Inside a purifier tube, soft glass wool pads press on beds of sorbent. Design the flat piece that keeps such a pad level and lets the air through.

The tube's bore varies from 34.3 to 35.5 mm, and the piece must drop through all of it. With the pad's face as datum, the pad pushes up at 0 with about 20 N, over the whole bore. The piece is held down from above, no higher than 1 mm. In two places a spring ring does this, covering up to the outer 3.3 mm of the bore, and 5.2 mm at its two lugs. In the third it is a round lip, 19.9 mm inside and 23.5 mm outside.

Flow is 500 mL/min of dry air through ports of 2.3 mm bore, and the piece should add no noticeable loss. The unit is baked at 250 °C, and nothing may shed or give off hydrocarbons. The pad holds back the grains. Each unit takes three, so 9,000 a year.

Stainless 316L sheet, 0.8 mm thick, withstands the bake and stays under the 1 mm limit. At 9,000 a year a small compound die is reasonable: it pierces and blanks in one stroke and keeps the piece flat. Tumbling takes off the burrs that could shed. A degreasing wash and a clean rinse then take off the press oil, which would otherwise give off hydrocarbons in the tube.

The disc is 34 mm across, which passes the smallest bore with at least 0.2 mm to spare. It has 19 holes of 4 mm: one in the centre, 6 on a 6 mm radius and 12 on a 12 mm radius. Together they open 239 mm², over fifty times the area of a port.

The webs are at least 2 mm wide, two and a half times the thickness, which suits piercing. The outer holes end 14 mm from the centre and leave a plain 3 mm rim where the ring bears. The lip and the ring's lugs cover part of the outer holes, but the seven inner ones stay clear.

The part in build123d (millimetres):

```python
"""Separator."""

from build123d import *

SEPARATOR_D, SEPARATOR_T = 34, 0.8  # drops through the smallest bore
VENT_D, VENT_PITCH, VENT_ROWS = 4, 6, [1, 6, 12]  # holes in circles about the centre
VENTS = [Vector(row * VENT_PITCH, 0).rotate(Axis.Z, 360 * n / count) for row, count in enumerate(VENT_ROWS) for n in range(count)]

with BuildPart() as separator:
    with BuildSketch():
        Circle(SEPARATOR_D / 2)
        with Locations(*VENTS):
            Circle(VENT_D / 2, mode=Mode.SUBTRACT)
    extrude(amount=SEPARATOR_T)

result = separator.part
```
